Outer ring of a brushless drone motor whose outside turns. It holds the magnets and closes their magnetic circuit. Heights are from the shoulder of the rotor's cap, downward.

- Cap: a spigot of 47.46 mm diameter, 2.5 mm long, below a shoulder of 50 mm diameter. Air slots cut both into twelve lands, each about 4 mm wide. The ring is bonded on the spigot.
- Magnets: 22 poles, 47.44 mm across the outside and 42 mm across the bore, from 3.5 to 17.5 mm down, 28 g in all, bonded in.
- A fixed flange of 50 mm diameter lies 20 mm down and must not be touched.
- Top speed 8,880 rpm, torque 0.5 N m.
- Outdoor air and dust.
- Needed: 18,000 a year.

The ring has to conduct flux, so it is mild steel, painted outside against rust. It is turned and bored from tube in one chucking, which keeps bore and outside concentric at 8,880 rpm. The bore is masked when the ring is painted, as paint would fill the gap of 0.02 mm a side at the spigot; adhesive spread over the whole bore keeps rust off there.

The bore is 47.5 mm: 0.04 mm over the spigot and 0.06 mm over the magnets, enough for a thin film of adhesive. The outside is 50 mm, flush with the cap, which leaves a 1.25 mm wall. A pole is 6 mm wide at the magnets' bore and sends half its flux each way, so the steel sees 3 / 1.25 = 2.4 times the mean density in the air gap. A thinner wall would saturate sooner.

Strength is no issue: magnets and ring together cause less than 10 MPa of hoop stress. The length of 19.5 mm covers the magnets and stops 0.5 mm short of the fixed flange.

The part in CadQuery (millimetres):

```python
"""Flux ring. Its lower end is at z = 0 and the cap's shoulder at z = 19.5."""

import cadquery as cq

BELL_D = 50
FLUX_WALL = 1.25
FLUX_Z = 4.5
FAN_Z = 24

d = BELL_D
wall = FLUX_WALL
length = FAN_Z - FLUX_Z

result = cq.Workplane("XY").circle(d / 2).circle(d / 2 - wall).extrude(length)
```
